- Closes the back of a hand controller's base over its circuit board, and shows the status lights.
- Datum: the base's centre axis and the seam plane where the cover meets the housing.
- Housing: three arms 120° apart. Each lies 13 to 47 mm to one side of a radius and ends 115 mm out; the inner face of its end wall is at 110.8 mm.
- A triangular passage runs through the middle, 17 mm from axis to side, with 8 mm corners.
- Three M3 standoffs end 24.6 mm behind the seam, each 31 mm aside and 20 mm back along its arm's line.
- Cables reach 25 mm behind the seam.
- Three light strips, 80 × 7 mm, lie 31 mm aside, from −30 to 50 mm along each arm. Their catches hook at −12 and 45 mm, 27.5 mm behind the seam.
- Indoor use, no load but handling. 60 a year.

Sixty a year of a shell over 200 mm across rules out a mould, so I print it in PETG filament, standing on its three tongues, with supports inside and under the rim, which is 3 mm up, and paint it. The wall is 2.5 mm.

The back is a shallow dome of 480 mm radius, 38 mm deep at the axis, which clears the cables. The arm tips are rounded at 22 mm. A triangular tube carries the passage through.

Three 10 mm bosses land on the standoffs, with 3 mm of plastic under each screw head. The standoffs lie within the length of the light strips, so the strips cover the screws and no heads show. Each strip has a shallow recess with 0.15 mm of room all round. Under it a walled slot, 4.4 mm wide, leads the light out and ends at the edge that the catches hook under.

At each arm tip a tongue 28 mm wide reaches 3 mm into the housing to keep the seam in line.

The part in CadQuery (millimetres):

```python
"""Rear cover."""

import math
import cadquery as cq

CLEARANCE = {2: 2.4, 2.5: 2.9, 3: 3.4, 4: 4.5, 5: 5.5, 6: 6.6, 8: 9}  # ISO 273 medium
COUNTERBORE = {2: 4.4, 3: 6.2, 4: 7.6, 5: 9.5, 6: 11}
WALL = 2
BAND_IN, BAND_OUT, BAND_TIP = 13, 47, 115  # the three arms of the pinwheel
WINDOW = 17
WINDOW_R = 8
SHELL_WALL = 2.5
SHELL_EDGE = 2
EAR_IN = 111.8
STACK_POST = (31, -20)
DOME_X, DOME_R, DOME_TIP_R = -38, 480, 22
STRIP_T = 31
STRIP_FROM = -30
STRIP_TO = 50
STRIP_W = 7
STRIP_SUNK = 1
WELL_FROM, WELL_TO, WELL_W, WELL_X = -12, 45, 4.4, -27.5  # the light well under each strip
BOARD_X = 2
BOARD_T = 1.6
STACK_LENGTH = 25


def turned(point, angle):
    """A point turned about the origin."""
    c, s = math.cos(math.radians(angle)), math.sin(math.radians(angle))
    return (point[0] * c - point[1] * s, point[0] * s + point[1] * c)


def thrice(points):
    return [turned(p, 120 * k) for k in range(3) for p in points]


def all_round(body):
    """A body and its two copies, one for each arm."""
    second = body.rotate((0, 0, 0), (0, 0, 1), 120)
    third = body.rotate((0, 0, 0), (0, 0, 1), 240)
    return body.union(second).union(third)


def pinwheel(inset=0.0):
    """The base's outline: a triangle whose sides run on as three arms."""
    near, far = BAND_IN + inset, BAND_OUT - inset
    crotch = (far + near / 2) / math.sin(math.radians(60))
    return thrice([(far, BAND_TIP - inset), (near, BAND_TIP - inset), (near, crotch)])


def triangle(inradius, radius, height):
    return (
        cq.Workplane("XY")
        .polyline(thrice([(-2 * inradius, 0)]))
        .close()
        .extrude(height)
        .edges("|Z")
        .fillet(radius)
    )


STACK_END = BOARD_X - BOARD_T - STACK_LENGTH


def dome(inset):
    top = 5
    centre, r = DOME_X + DOME_R, DOME_R - inset
    angle = math.acos((centre - top) / r)
    return (
        cq.Workplane("YZ")
        .moveTo(0, centre - r)
        .threePointArc(
            (r * math.sin(angle / 2), centre - r * math.cos(angle / 2)),
            (r * math.sin(angle), top),
        )
        .lineTo(0, top)
        .close()
        .revolve(360, (0, 0), (0, 1))
    )


def from_axis(shape):
    return math.hypot(shape.Center().x, shape.Center().y)


def rear_body(inset):
    return (
        cq.Workplane("XY")
        .polyline(pinwheel(inset))
        .close()
        .extrude(2 * DOME_X)
        .intersect(dome(inset))
        .edges()
        .filter(lambda e: e.geomType() != "LINE" and from_axis(e) > BAND_TIP - 5)
        .fillet(DOME_TIP_R - inset)
    )


def light_well(wall=0.0):
    return all_round(
        cq.Workplane("XY", origin=(STRIP_T, (WELL_FROM + WELL_TO) / 2, WELL_X))
        .rect(WELL_W + 2 * wall, WELL_TO - WELL_FROM + 2 * wall)
        .extrude(DOME_X)
    )


def posts(z, d, height):
    return (
        cq.Workplane("XY", origin=(0, 0, z))
        .pushPoints(thrice([STACK_POST]))
        .circle(d / 2)
        .extrude(height)
    )


# the central tube, the screw bosses and a well under each strip
filling = (
    triangle(WINDOW + WALL, WINDOW_R + WALL, DOME_X)
    .union(posts(STACK_END, 10, DOME_X))
    .union(light_well(WALL))
    .intersect(dome(1.5))
)

recesses = all_round(
    cq.Workplane("XY", origin=(STRIP_T, (STRIP_FROM + STRIP_TO) / 2, 0))
    .slot2D(STRIP_TO - STRIP_FROM + 2 * 0.15, STRIP_W + 2 * 0.15, 90)
    .extrude(2 * DOME_X)
).cut(dome(STRIP_SUNK))

# the edge between the back and the side walls, round the ends of the arms
cover = (
    rear_body(0)
    .faces("#Z")
    .filter(lambda f: from_axis(f) < BAND_TIP)
    .edges()
    .filter(lambda e: e.Center().z < -0.5 and (e.geomType() != "LINE" or from_axis(e) > BAND_TIP))
    .fillet(SHELL_EDGE)
)
cover = (
    cover.cut(rear_body(SHELL_WALL))
    .union(filling)
    .cut(recesses)
    .cut(triangle(WINDOW, WINDOW_R, 2 * DOME_X))
    .cut(posts(DOME_X, COUNTERBORE[3], STACK_END - 3 - DOME_X))
    .cut(posts(DOME_X, CLEARANCE[3], -DOME_X))
    .cut(light_well())
)

lip = EAR_IN - 1.2  # a tongue into each arm of the housing
tongue = (
    cq.Workplane("YZ", origin=(BAND_IN + 3, 0, 0))
    .polyline([
        (lip - 2, -4),
        (BAND_TIP - 1.7, -4),
        (BAND_TIP - 1.7, 0),
        (lip, 0),
        (lip, 3),
        (lip - 2, 3),
    ])
    .close()
    .extrude(BAND_OUT - BAND_IN - 6)
)
cover = cover.union(all_round(tongue))

result = cover
```
